On a flying toy car the two rear rotors swing a quarter turn together, from pushing to lifting, and this piece carries one of them: a motor 7 mm across and 16 mm long, with a 41 mm propeller whose blades sweep 2 to 6 mm in front of its face at 0.2 N of thrust. The tilt axis crosses the rotor's axis at right angles, 30 mm above the floor; along it, from the rotor's axis, a body wall 1.35 mm thick begins at 26 mm with a 7.8 mm bore that splits in half for assembly, a 4.6 mm shaft with flats 3.4 mm apart, square to the rotor's axis, begins at 23.1 mm, and a gear on it needs the space from 31.9 mm on. The shaft turns the duct with up to 19 N mm and no slack, and two 0.6 mm motor leads, already fitted with a plug of 3.4 by 4 by 1.2 mm, must follow the swing; 400,000 a year.

The duct has to be its own bearing, so a round stub grows from the ring along the tilt axis, all in one polypropylene moulding. Its 7.6 mm neck runs in the split bore, and 8.8 mm collars on both sides of the wall hold it endways with 0.3 mm of play.

The shaft enters a socket 8.7 mm deep. Four small ribs in it stand 0.1 mm into the shaft's flats and crush on assembly, which removes slack over the tolerances.

Between shaft and bore the neck is at most 2.1 mm thick, too thin for a closed hole that the plug could pass, so the leads lie in a slot open along the stub's side, pinched at 1.16 mm. The slot lies over a flat of the shaft, where there is most plastic to spare. Past the wall they wind on a 6.4 mm nose, so a quarter turn bends them gently.

The tilt axis runs through the ring's mid-height. The 45 mm ring then clears the floor by 7.5 mm when upright. Four crush ribs hold the motor against a lip.

The model, in CadQuery:

```python
"""Rear duct, drawn as it lifts: the rotor's axis is z, with z = 0 at the ring's upper rim, and the tilt axis runs toward +x at z = -4.25."""

import math
import cadquery as cq

TRACK = 37.5  # from the rotor's axis to the car's centre line, from which STUB_X, STUB_NECK_X, STUB_NOSE_X and KEY_END count back
PP_WALL = 0.7
CUP_DRAFT, DRAFT, POST_DRAFT = (math.tan(math.radians(a)) for a in (0.55, 0.7, 1))
MOTOR_L = 16
DUCT_R, DUCT_H = 22.5, 8.5
CUP_R, CUP_TOP, CUP_END, CUP_MOUTH = 5.1, -5.6, -28.6, 5.2
MOTOR_TOP = CUP_TOP - PP_WALL
CRUSH_D, CRUSH_END = 6.8, -17  # over the four ribs that grip the can
WINDOW_W, WINDOW_TOP, WINDOW_END, WINDOW_R = 3.2, -8.8, -13.4, 1
SPOKE_ANGLE = 120
SPOKE_TOP = ((4.7, -8), (13, -7.6), (22, -3.1))  # radius, z
SPOKE_UNDER = ((22, -DUCT_H), (21.4, -DUCT_H), (16.5, -10.8), (4.7, -10.8))
ARM_W, CHANNEL_W, GUIDE_R = 3.8, 2.3, 7.4
PINCH_R, PINCH_W, SLOT_W, SLOT_FLOOR = 9, 1.16, 1.4, 2.85  # ribs that hold the leads, and their open slot in the rear stub
STUB_D, STUB_X, FLARE_R, FLARE_W = 8.8, 8.6, 18.8, 6
KEY_D, KEY_FLATS, KEY_END, KEY_GRIP, KEY_RIB = 4.6, 3.4, 14.4, 0.04, 0.1
STUB_NECK_D, STUB_NECK_X = 7.6, (10, 11.65)  # the journal, which turns in the body's wall
STUB_NOSE_D, STUB_NOSE_X = 6.4, 5.7  # the leads wind on it


def skin(*outlines, ruled=True):
    """A solid through polygons in space."""
    wires = [cq.Wire.makePolygon([cq.Vector(*p) for p in o], close=True) for o in outlines]
    return cq.Workplane(obj=cq.Solid.makeLoft(wires, ruled))


def rib(x0, x1, y0, y1, root, tip, draft=DRAFT):
    """An upright block that has these sizes at its tip, and draft toward its root."""
    (x0, x1), (y0, y1) = sorted((x0, x1)), sorted((y0, y1))
    return skin(*([(x0 - g, y0 - g, z), (x1 + g, y0 - g, z), (x1 + g, y1 + g, z), (x0 - g, y1 + g, z)] for z, g in ((root, abs(tip - root) * draft), (tip, 0))))


def spoke(width, low=0, drop=0):
    """A kinked spoke along +x, thickest along its lower edge."""
    outline = [*((r, z - drop) for r, z in SPOKE_TOP), *((r, z - low) for r, z in SPOKE_UNDER)]
    return skin(*([(r, side * (width / 2 - (z + DUCT_H) * DRAFT), z) for r, z in outline] for side in (-1, 1)))


def windows(start=2.6, end=CUP_R + 0.2):
    """The two openings in a motor cup, round at their lower ends."""
    opening = (
        cq.Workplane("XY", origin=(0, start, WINDOW_END))
        .box(WINDOW_W, end - start, WINDOW_TOP - WINDOW_END, centered=(True, False, False))
        .edges("|Y and <Z")
        .fillet(WINDOW_R)
    )
    return opening.mirror("XZ", union=True)


def duct_frame():
    """Ring, spokes and motor cup."""
    wall, split = PP_WALL, SPOKE_UNDER[-1][1]
    lean, foot = DUCT_H * DRAFT, CUP_R - (split - CUP_END) * CUP_DRAFT
    mouth, bore = foot - wall, foot - wall - (MOTOR_TOP - CUP_END) * CUP_DRAFT
    frame = (
        cq.Workplane("XZ")
        .polyline([(DUCT_R - wall - 0.03, 0), (DUCT_R - wall - 0.03 - lean, -DUCT_H), (DUCT_R - lean, -DUCT_H), (DUCT_R, 0)])
        .close()
        .polyline([(CUP_MOUTH / 2, CUP_TOP), (CUP_R - 0.5, CUP_TOP), (CUP_R - 0.07, CUP_TOP - 0.45),
                   (CUP_R, split), (foot, CUP_END + 0.2), (foot - 0.15, CUP_END),
                   (mouth, CUP_END), (bore, MOTOR_TOP), (CUP_MOUTH / 2, MOTOR_TOP)])
        .close()
        .revolve(360, (0, 0, 0), (0, 1, 0))
    )
    for side in (-1, 1):
        frame = frame.union(spoke(wall + 0.1).rotate((0, 0, 0), (0, 0, 1), side * SPOKE_ANGLE))
    frame = frame.union(spoke(ARM_W))
    # the channel of the leads, under the arm and between two fins on the cup
    for side in (-1, 1):
        frame = frame.union(rib(CUP_R - 0.7, GUIDE_R - 0.2, side * (CHANNEL_W / 2 + 0.2), side * (CHANNEL_W / 2 + 0.2 + wall), split + 0.3, CUP_END + 0.3))
    frame = frame.cut(spoke(CHANNEL_W, 1, wall + 0.1).intersect(rib(CUP_R, DUCT_R - wall - 0.25, -3, 3, -20, 0, 0)))
    frame = frame.cut(rib(3, CUP_R + 0.5, -CHANNEL_W / 2, CHANNEL_W / 2, CUP_END - 1, MOTOR_TOP - MOTOR_L + 0.3))
    # two ribs that pinch the leads, and the crush ribs that hold the can against the lip
    for side in (-1, 1):
        frame = frame.union(rib(PINCH_R, PINCH_R + wall, side * PINCH_W / 2, side * (CHANNEL_W / 2 + 0.2), SPOKE_TOP[0][1] - 0.3, split + 0.3))
    crush = rib(CRUSH_D / 2 + (MOTOR_TOP - CRUSH_END) * DRAFT, bore + 0.3, -wall / 2, wall / 2, MOTOR_TOP + 0.2, CRUSH_END)
    for k in range(4):
        frame = frame.union(crush.rotate((0, 0, 0), (0, 0, 1), 45 + 90 * k))
    return frame.cut(windows())


def key_section():
    """The socket for the cross shaft's two-flat end, with four crush ribs that keep it tight over the tolerances."""
    return (
        cq.Sketch()
        .circle((KEY_D - KEY_GRIP) / 2)
        .rect(2 * KEY_D, KEY_FLATS - KEY_GRIP, mode="i")
        .rarray(2, KEY_FLATS + 2 * (0.4 - KEY_RIB), 2, 2)
        .circle(0.4, mode="s")
        .reset()
    )


middle, mouth, collar = -DUCT_H / 2, TRACK - STUB_NOSE_X, TRACK - STUB_X
socket = cq.Plane(origin=(mouth, 0, middle), xDir=(0, 1, 0), normal=(-1, 0, 0))
r, neck, nose, root = STUB_D / 2, STUB_NECK_D / 2, STUB_NOSE_D / 2, TRACK - DUCT_R + 1.5
# radius, distance from the car's centre line
stub = (
    cq.Workplane(cq.Plane(origin=(TRACK, 0, middle), xDir=(0, 0, -1), normal=(0, 1, 0)))
    .polyline([(0, STUB_NOSE_X), (nose - 0.2, STUB_NOSE_X), (nose, STUB_NOSE_X + 0.2), (nose, STUB_X), (r, STUB_X), (r, STUB_NECK_X[0]),
               (neck, STUB_NECK_X[0]), (neck, STUB_NECK_X[1]), (r, STUB_NECK_X[1]), (r, root), (0, root)])
    .close()
    .revolve(360, (0, 0, 0), (0, 1, 0))
)
inside = cq.Workplane("XY", origin=(0, 0, -DUCT_H - 1)).circle(DUCT_R - (PP_WALL + 0.2) / 2).extrude(DUCT_H + 2)
duct = duct_frame().union(stub.cut(inside))
# the arm flares where it meets the ring
for side in (-1, 1):
    foot = side * (ARM_W / 2 - 0.4)
    plans = [[(FLARE_R - 1, foot, z), (DUCT_R, foot, z), (DUCT_R, side * (FLARE_W / 2 - z * POST_DRAFT), z),
              (FLARE_R - 1, foot + side * (0.05 - z * POST_DRAFT), z)] for z in (-12, 0)]
    duct = duct.union(skin(*plans).intersect(spoke(2 * FLARE_W)))
# the keyed socket, and the open slot that the leads are laid into, with two ribs that pinch them
duct = duct.cut(cq.Workplane(socket).placeSketch(key_section()).extrude(KEY_END - STUB_NOSE_X))
lead_in = (KEY_FLATS - 0.3) / 2
duct = duct.cut(cq.Solid.makeCone(lead_in + 0.7 * 0.9, lead_in, 0.7, cq.Vector(mouth + 0.1, 0, middle), cq.Vector(-1, 0, 0)))
for x0, x1, w in ((DUCT_R - 1.5, collar - 0.9, SLOT_W), (collar - 1, collar + 1, PINCH_W)):
    duct = duct.cut(rib(x0, x1, -w / 2, w / 2, -DUCT_H - 1, middle - SLOT_FLOOR))

result = duct
```
